- Closes the back of a mains-powered lab instrument and carries its connectors. Datum: x = 0 at the middle, z = 0 at the bench, seen from the front; outer face at y = 78 mm.
- Housing opening: half-width 158.3 mm at z = 18, 153.4 at z = 267.2, where it ends. The base's floor is at z = 12.
- Base: M3 screws from below at y = 67, x = -145, -45, 62 and 148.
- Inner chassis: M3 nuts at x = ±136, z = 84 and 172.
- Mains inlet: body 27 × 47 at (-132, 47), M3 screws 40 apart across.
- Serial socket (DE-9) at (14, 27.9), posts 25 apart. Contact plug, 39 × 11, at (84, 27.1).
- Needs its own earth point near the inlet.
- Up to 45 W of heat inside; the transformer's top is at z = 69, x = -70. A 4 mm test pin must not enter.
- At most 0.5 kg; 1,000 a year.

With this many openings and one fold, the panel suits laser cutting and a brake. In 2 mm 5052 it weighs about 0.42 kg; even 1 mm steel would be over 0.6 kg.

The outline follows the housing's sloping sides with at least 0.4 mm of gap. Its foot is bent forward and lies on the base's floor, where four pressed-in M3 nuts take the screws from below. The four screws into the inner chassis get plain 3.4 mm holes.

The inlet's cut-out has 0.3 mm round the body, and pressed nuts beside it, so the fitter needs no spanner inside. A 4 mm hole at (-100, 24) takes a pressed earth stud.

For the heat there are 23 upright slots of 30 × 3 mm, from z = 77 to 107, just above the transformer. Together they open about 2,000 mm². At 3 mm wide they keep the test pin out.

The part in CadQuery (millimetres):

```python
"""Rear panel."""

import math
import cadquery as cq

WIDTH, HEIGHT, FOOT_H, TOWER_D = 324, 270, 10, 78
WALL = 3.5
SIDE_DRAFT = 1.3
SHEET, PCB = 2, 1.6
FLOOR_Z, REAR_Y = FOOT_H + SHEET, TOWER_D - SHEET
M3_HOLE = 3.4
M3_CLINCH = 4.2
MAIN_AT = (60, 35)
MAIN_STANDOFF = 10
MAIN_PLUGS = {"power": (-62, -32), "panel": (-2, -35), "carriage": (36, -2), "x motor": (59, -2), "serial": (-46, 41), "contacts": (24, 40)}
MAIN_Z = FOOT_H + MAIN_STANDOFF + PCB
INLET_AT = (-132, 47)
INLET_BODY = (27, 47, 26)
INLET_HOLES = 40
INLET_SCREWS = [(INLET_AT[0] + i * INLET_HOLES / 2, INLET_AT[1]) for i in (-1, 1)]
REAR_EARTH_AT = (-100, 24)
REAR_GAP, REAR_FLANGE, REAR_FEET = 0.4, 14, [(x, 67) for x in (-145, -45, 62, 148)]
VENT, VENT_PITCH, VENT_COUNT, VENT_Z = (30, 3), 8, 23, 92  # too narrow for the 4 mm test pin of IEC 61010
SERIAL_CUT = (20.5, 11.4)
SERIAL_POSTS = 25
SERIAL_Z = 6.3
CONTACTS_CUT, CONTACTS_Z = (42, 13), 5.5
REAR_SCREWS = [(i * 136, z) for i in (-1, 1) for z in (84, 172)]


def tan(angle):
    return math.tan(math.radians(angle))


def bent(t, start, corner, end):
    """The section of an L-shaped sheet, t thick, along its outside; inside radius t."""
    (y0, z0), (y1, z1) = start, end
    y, z = corner
    return (
        cq.Workplane("YZ")
        .moveTo(y0, z0)
        .lineTo(y - 2 * t, z)
        .tangentArcPoint((y, z + 2 * t), relative=False)
        .lineTo(y1, z1)
        .lineTo(y1 - t, z1)
        .lineTo(y - t, z + 2 * t)
        .tangentArcPoint((y - 2 * t, z + t), relative=False)
        .lineTo(y0, z0 + t)
        .close()
    )


def side_x(z):
    """Half the housing's width at a height."""
    return WIDTH / 2 - (z - FOOT_H) * tan(SIDE_DRAFT)


SERIAL_AT = (MAIN_AT[0] + MAIN_PLUGS["serial"][0], MAIN_Z + SERIAL_Z)
JACK_POSTS = [(SERIAL_AT[0] + i * SERIAL_POSTS / 2, SERIAL_AT[1]) for i in (-1, 1)]


def d_shape(wide, high):
    """A D-sub's shell, with its long side up."""
    return cq.Sketch().trapezoid(wide, high, 80, angle=180).vertices().fillet(high / 4)


def rounded(wide, high, radius):
    """A rectangle with rounded corners."""
    return cq.Sketch().rect(wide, high).vertices().fillet(radius)


def rear(x=0, z=0):
    """A workplane on the inside of the rear sheet."""
    return cq.Workplane("XZ", origin=(x, REAR_Y, z))


def make_rear_panel():
    top, inset = HEIGHT - WALL - REAR_GAP, WALL + REAR_GAP
    panel = bent(SHEET, (TOWER_D - REAR_FLANGE - SHEET, FLOOR_Z), (TOWER_D, FLOOR_Z), (TOWER_D, top)).extrude(WIDTH / 2, both=True)

    knee = FLOOR_Z + 3 * SHEET
    half = [(side_x(knee) - inset, 0), (side_x(knee) - inset, knee), (side_x(top) - inset, top)]
    outline = half + [(-x, z) for x, z in reversed(half)]
    panel = panel.intersect(cq.Workplane("XZ").polyline(outline).close().extrude(-2 * TOWER_D))

    contacts_at = (MAIN_AT[0] + MAIN_PLUGS["contacts"][0], MAIN_Z + CONTACTS_Z)
    for at, sketch in (
        (INLET_AT, rounded(INLET_BODY[0] + 0.6, INLET_BODY[1] + 0.6, 1)),
        (SERIAL_AT, d_shape(*SERIAL_CUT)),
        (contacts_at, rounded(*CONTACTS_CUT, 1)),
    ):
        panel = panel.cut(rear(*at).placeSketch(sketch).extrude(-SHEET))

    panel = panel.cut(rear(0, VENT_Z).rarray(VENT_PITCH, 1, VENT_COUNT, 1).slot2D(*VENT, 90).extrude(-SHEET))

    for places, d in ((INLET_SCREWS, M3_CLINCH), (REAR_SCREWS + JACK_POSTS, M3_HOLE), ([REAR_EARTH_AT], 4)):
        panel = panel.cut(rear().pushPoints(places).circle(d / 2).extrude(-SHEET))

    feet = cq.Workplane("XY", origin=(0, 0, FLOOR_Z)).pushPoints(REAR_FEET).circle(M3_CLINCH / 2).extrude(SHEET)
    return panel.cut(feet)


result = make_rear_panel()
```
